A cleaning robot sweeps dirt inward with two turning brushes. This part carries the bristles of one brush. Heights are from the floor, radii from the brush's axis.

1. It sits in a hard cup: floor at 4.9 mm, central boss up to 11.5 mm, tapering from 8.54 mm across at that floor to 8.4 mm at its top, rim radius 14 mm with three notches 4.4 mm wide, 120 degrees apart, open upward.
2. It holds three bristle tufts, 2.4 x 1.2 mm at the root, that reach to radius 75 mm and press lightly on the floor.
3. The robot's underside is at 13 mm out to radius 16 mm and falls to 7 mm at radius 25 mm.
4. Torque is 0.025 N·m, and 0.08 N·m when it catches.
5. It must give way at rug edges and sills without damage.
6. 120,000 a year.

What meets a sill must fold, so the arms are soft: a thermoplastic elastomer, moulded round the three tufts so that nothing has to be glued in.

A ring fits the cup's boss with 0.08 mm of squeeze. It does not have to carry the torque, because the three round arms, 4.2 mm thick, lie in the notches and are driven there. Caught at its end, 31 mm out, one arm sees at most 0.08 / 0.031 = 2.6 N and bends.

Each arm leaves the ring at 9 mm height, passes through its notch and slopes down to 3.2 mm at radius 31 mm, which keeps it under the robot's belly. Its last 7 mm swell to 4.7 mm round the tuft, which is gripped over 5 mm. The tuft carries on at the arm's slope of 1 in 6, so unbent it would end 4.7 mm below the floor. That is what presses the bristles down.

CAD program (CadQuery, mm):

```python
"""Brush arms. Three soft arms on a ring; they fold up over a rug's edge or a sill."""

import math
import cadquery as cq

DRAFT = 0.6
PLAY = 0.2
BRUSH_HEX_Z = (6.5, 11.5)
BRUSH_ARM, BRUSH_ARM_D = [(5.5, 9), (12, 9), (22, 4.7), (31, 3.2)], 4.2  # centre line: radius, height
TUFT_W, TUFT_T, TUFT_GRIP = 2.4, 1.2, 5
BRUSH_FLOOR = 4.9
BRUSH_BOSS = 8.4


def lean(height, angle=DRAFT):
    return abs(height) * math.tan(math.radians(angle))


def tuft():
    """The gripped end of the bristles, which run straight on from the arm."""
    (r1, z1), (r2, z2) = BRUSH_ARM[-2:]
    fall, root, half = (z1 - z2) / (r2 - r1), r2 - TUFT_GRIP, TUFT_T / 2
    inner, outer = (root, z2 + TUFT_GRIP * fall), (r2 + 3, z2 - 3 * fall)
    return (
        cq.Workplane("XZ")
        .polyline([
            (inner[0], inner[1] + half),
            (outer[0], outer[1] + half),
            (outer[0], outer[1] - half),
            (inner[0], inner[1] - half),
        ])
        .close()
        .extrude(TUFT_W / 2, both=True)
    )


top, middle = BRUSH_HEX_Z[1] - PLAY, BRUSH_ARM[0][1]
socket = tuft()

path = cq.Wire.makePolygon([cq.Vector(r, 0, z) for r, z in BRUSH_ARM]).fillet(6)
(r1, z1), (r2, z2) = BRUSH_ARM[-2:]
arm = (
    cq.Workplane("YZ", origin=(BRUSH_ARM[0][0], 0, BRUSH_ARM[0][1]))
    .circle(BRUSH_ARM_D / 2)
    .sweep(path)
)
sleeve = (  # sleeve round the tuft
    cq.Workplane(cq.Plane(origin=(r2, 0, z2), xDir=(0, 1, 0), normal=(r1 - r2, 0, z1 - z2)))
    .circle(BRUSH_ARM_D / 2 + 0.25)
    .extrude(TUFT_GRIP + 2)
)
arm = arm.union(sleeve).cut(socket)

bore_top = (BRUSH_BOSS - 0.08) / 2 + lean(BRUSH_HEX_Z[1] - top)
bore_floor = (BRUSH_BOSS - 0.08) / 2 + lean(BRUSH_HEX_Z[1] - BRUSH_FLOOR)
# the ring's seam lies at the rear, between two arms
arms = (
    cq.Workplane("YZ")
    .polyline([
        (-bore_floor, BRUSH_FLOOR),
        (-6.8, BRUSH_FLOOR),
        (-6.9, middle),
        (-6.85, top),
        (-bore_top, top),
    ])
    .close()
    .revolve(360, (0, 0, 0), (0, 1, 0))
)
for angle in (0, 120, 240):
    arms = arms.union(arm.rotate((0, 0, 0), (0, 0, 1), angle))

result = arms
```
